The carriage of a countertop press joins a hinged head to its vertical guides and actuator. x is from the middle, y from the front, z from the bench, carriage raised; it travels 163 mm down.

- Head hinge: 10 mm shoulder screws at y 332.5, z 515, bearing at x ±173. Load 1438 N each with the whole pull on the two front cones.
- Four 35 × 50 mm guide seats weld on at y 395, centred x ±151, z 380 and 505; screws M4, 26 × 26 mm.
- Two actuator lugs weld on at y 395, x ±13; pull 1500 N.
- A 10 mm thick cam for the limit switches welds on outside the right cheek, y 368 to 400, z 423 to 457.
- A 10 mm pin on each side of the head, 30 mm from the hinge and 45° above level behind it, swings 75° down and must stop there.
- M6 spring anchors at y 351, z 360; M6 levelling screws at x ±164.5, z 467; M4 threads at x ±147, z 425 and 455; a microswitch inside the right cheek, pressed by a lever on the head, on M3 screws at y 340.6, z 384.7 and y 360.7, z 398.8.
- Head rollers, 19 mm, at y 309.5, z 390, from x ±174.5 outward.
- Room: x ±180, y 300 to 402, z 343 to 540.
- 300 a year.

Hinge, guides and actuator meet in one folded U of 5 mm S235: a web at the back and a cheek on each side. It is laser cut and bent. The outer guide screw holes, at x ±164, and the levelling threads end only 1.75 and 0.5 mm from the bends, which would pull them oval, so these are drilled after bending. The pivot holes are reamed in line only after seats, lugs and cam are welded on, since welding would pull them out of line; then it is zinc plated.

In its own plane the web, 192 mm high, is hardly loaded: 750 N × 162 mm / 30,700 mm³ = 4 MPa. Its bending out of plane, between guides and cheeks, is still to be checked. The pivot holes bear 1438 / (10 × 5) = 29 MPa.

The lower front of each cheek is cut back at a slant, because an upright edge would overlap the head's rollers by 6.5 mm. An 11 mm wide curved slot round each pivot lets the head's pin swing, and its lower end is the stop at 75°. Short slots let the microswitch be set; both cheeks have them.

CAD program (FreeCAD, mm):

```python
"""Carriage."""

import math

import FreeCAD as App
import Part
from FreeCAD import Vector

CLEAR = {3: 3.4, 4: 4.5, 5: 5.5, 6: 6.6, 8: 9}  # clearance holes
HEAD_Z = 521
BAR_T = 12
PIVOT_Y, PIVOT_Z = 332.5, HEAD_Z - BAR_T / 2  # the head's hinge
TILT = 75
THIN = 5
FRAME_X = 173  # inner faces of the cheeks
WEB_Y = 395  # back of the carriage
CARRIAGE_LOW, CARRIAGE_TOP, CHEEK_NOSE = 348, 540, 20
RAIL_X = 151
BLOCK_ZS = (380, 505)
BLOCK_HOLES = [(x, y) for x in (-13, 13) for y in (-13, 13)]
PIVOT_D = 10
LEVER_HEEL = (40, -55)
LEVER_RAKE = 30
LEVEL_X = 164.5
LEVEL_Z = PIVOT_Z - 48
CRANK_R, CRANK_ANGLE, ANCHOR_D = 30, 45, 10  # the head's pins, which stop it when it is open
ANCHOR_AT = (18.5, -155)
SHUTTER_SCREW_X = 147
SHUTTER_ZS = (425, 455)
SWITCH_HOLES, SWITCH_HINGE = [(-11.1, 5.15), (11.1, -5.15)], (-11.5, 8.2)  # V3 microswitch
SWITCH_PRESSED = 2.5
SWITCH_ROLLER = (25, 3.5)
SWITCH_ROLLER_R = 2.4
SWITCH_REACH = (
    SWITCH_HINGE[1]
    + SWITCH_ROLLER[0] * math.sin(math.radians(SWITCH_PRESSED))
    + SWITCH_ROLLER[1] * math.cos(math.radians(SWITCH_PRESSED))
    + SWITCH_ROLLER_R
)  # its crown, pressed
SWITCH_SLOT = (6, 4)  # in which a microswitch is set

# behind the raked edge of the head's lever, which presses it
MICROSWITCH = App.Placement(
    Vector(PIVOT_Y + LEVER_HEEL[0], PIVOT_Z + LEVER_HEEL[1], 0),
    App.Rotation(Vector(0, 0, 1), 90 - LEVER_RAKE),
) * App.Placement(Vector(-70, -SWITCH_REACH, 0), App.Rotation())
SWITCH_SPOTS = [tuple(MICROSWITCH.multVec(Vector(x, y, 0)))[:2] for x, y in SWITCH_HOLES]
BLOCK_SCREWS = [(x + dx, z + dz) for x in (-RAIL_X, RAIL_X) for z in BLOCK_ZS for dx, dz in BLOCK_HOLES]
LEVEL_NUTS = [(x, LEVEL_Z) for x in (-LEVEL_X, LEVEL_X)]
SHUTTER_SCREWS = [(x, z) for x in (-SHUTTER_SCREW_X, SHUTTER_SCREW_X) for z in SHUTTER_ZS]


def around_pivot(radius, angle):
    angle = math.radians(angle)
    return PIVOT_Y + radius * math.cos(angle), PIVOT_Z + radius * math.sin(angle)


outer, nose = FRAME_X + THIN, PIVOT_Y - CHEEK_NOSE
across = Vector(2 * outer, 0, 0)  # through both cheeks


def on_cheek(y, z):
    return Vector(-outer, y, z)


def rounded_block(half_width, back, radius):
    """A block from the nose to the back, with its upright back edges rounded."""
    block = Part.makeBox(
        2 * half_width, back - nose, CARRIAGE_TOP - CARRIAGE_LOW, Vector(-half_width, nose, CARRIAGE_LOW)
    )
    edges = [
        e for e in block.Edges
        if e.BoundBox.ZLength > 1 and all(abs(v.Y - back) < 1e-6 for v in e.Vertexes)
    ]
    return block.makeFillet(radius, edges)


def cheek_hole(y, z, d):
    return Part.makeCylinder(d / 2, 2 * outer, on_cheek(y, z), Vector(1, 0, 0))


def switch_slot(y, z):
    rake = math.radians(-LEVER_RAKE)
    along = Vector(0, math.cos(rake), math.sin(rake))
    side = Vector(0, -math.sin(rake), math.cos(rake)) * (SWITCH_SLOT[1] / 2)
    a = on_cheek(y, z) - along * (SWITCH_SLOT[0] / 2)
    b = on_cheek(y, z) + along * (SWITCH_SLOT[0] / 2)
    tip = along * (SWITCH_SLOT[1] / 2)
    wire = Part.Wire([
        Part.LineSegment(a - side, b - side).toShape(),
        Part.Arc(b - side, b + tip, b + side).toShape(),
        Part.LineSegment(b + side, a + side).toShape(),
        Part.Arc(a + side, a - tip, a - side).toShape(),
    ])
    return Part.Face(wire).extrude(across)


carriage = rounded_block(outer, WEB_Y, 2 * THIN).cut(rounded_block(FRAME_X, WEB_Y - THIN, THIN))

corners = [(nose, CARRIAGE_LOW), (nose + 20, CARRIAGE_LOW), (nose, PIVOT_Z - 35)]  # clear of the rollers
cheek_holes = [
    Part.Face(Part.makePolygon([on_cheek(y, z) for y, z in corners + corners[:1]])).extrude(across),
    cheek_hole(PIVOT_Y, PIVOT_Z, PIVOT_D),
    cheek_hole(PIVOT_Y + ANCHOR_AT[0], PIVOT_Z + ANCHOR_AT[1], 6),
] + [switch_slot(y, z) for y, z in SWITCH_SPOTS]

start = CRANK_ANGLE - TILT + 1
middle, end = start + 60, start + 120
near, far = CRANK_R - (ANCHOR_D + 1) / 2, CRANK_R + (ANCHOR_D + 1) / 2
# the tips of the round ends, seen from the pivot
tip_r = math.hypot(CRANK_R, (ANCHOR_D + 1) / 2)
tip_angle = math.degrees(math.atan2((ANCHOR_D + 1) / 2, CRANK_R))
swing_points = [
    on_cheek(*around_pivot(radius, angle))
    for radius, angle in (
        (near, start),
        (near, middle),
        (near, end),
        (tip_r, end + tip_angle),
        (far, end),
        (far, middle),
        (far, start),
        (tip_r, start - tip_angle),  # its lower end stops the open head
        (near, start),
    )
]
swing_wire = Part.Wire([Part.Arc(*swing_points[i:i + 3]).toShape() for i in (0, 2, 4, 6)])
swing = Part.Face(swing_wire).extrude(across)

for tool in cheek_holes + [swing]:
    carriage = carriage.cut(tool)

for places, d in ((BLOCK_SCREWS, CLEAR[4]), (LEVEL_NUTS, 6), (SHUTTER_SCREWS, 4)):
    for x, z in places:
        carriage = carriage.cut(Part.makeCylinder(d / 2, THIN, Vector(x, WEB_Y, z), Vector(0, -1, 0)))

result = carriage
Part.show(result)
```
